Two parallel cranks of 6.5 mm radius in a gripper arm must turn together through 30 degrees, and this part joins their acetal pins, which are 2.5 mm across and 68.2 mm apart. It pushes or pulls with up to 33 N, and a spring keeps the linkage loaded one way, so a little play at the pins does no harm. The space along the pins is 2.7 mm, and round bosses up to 6 mm across stand on both cranks' axes, 6.5 mm from each pin; 4,000 are needed a year, for dry indoor use.

A flat strap with two eyes does the job, and laser-cut sheet needs no tool. I take 1.5 mm stainless 304, which leaves 1.2 mm of the space free. The strap is 3.5 mm wide. Pushed, it would buckle at about π² × 193,000 × 0.98 / 68.2² = 400 N, twelve times the load. The eyes are 5.7 mm across, which keeps them 0.65 mm clear of the 6 mm bosses, and their 2.7 mm holes turn freely on the pins. Pressure on the acetal is 33 / (2.5 × 1.5) = 9 MPa. The 0.2 mm of play is taken up by the spring.

CAD program (FreeCAD, mm):

```python
"""Jaw link. ."""

import math
import FreeCAD as App
import Part
from FreeCAD import Vector

MODULE = 0.5
PLATE_T = 1.5
JAW_TEETH = 20
LINK_PIN = 2.5
JAW_U = 68
JAW_V = JAW_TEETH * MODULE / 2

eyes = [(0, 0), (math.hypot(JAW_U, JAW_V), 0)]
length = eyes[1][0]
r = (LINK_PIN + 3.2) / 2
h = 3.5 / 2
dx = math.sqrt(r**2 - h**2)  # from an eye's centre to where the bar meets its rim

a = Vector(dx, -h, 0)
b = Vector(length - dx, -h, 0)
c = Vector(length - dx, h, 0)
d = Vector(dx, h, 0)
outline = Part.Wire([
    Part.LineSegment(a, b).toShape(),
    Part.Arc(b, Vector(length + r, 0, 0), c).toShape(),
    Part.LineSegment(c, d).toShape(),
    Part.Arc(d, Vector(-r, 0, 0), a).toShape(),
])
link = Part.Face(outline).extrude(Vector(0, 0, PLATE_T))

for x, y in eyes:
    link = link.cut(Part.makeCylinder((LINK_PIN + 0.2) / 2, PLATE_T + 2, Vector(x, y, -1)))

result = link
Part.show(result)
```
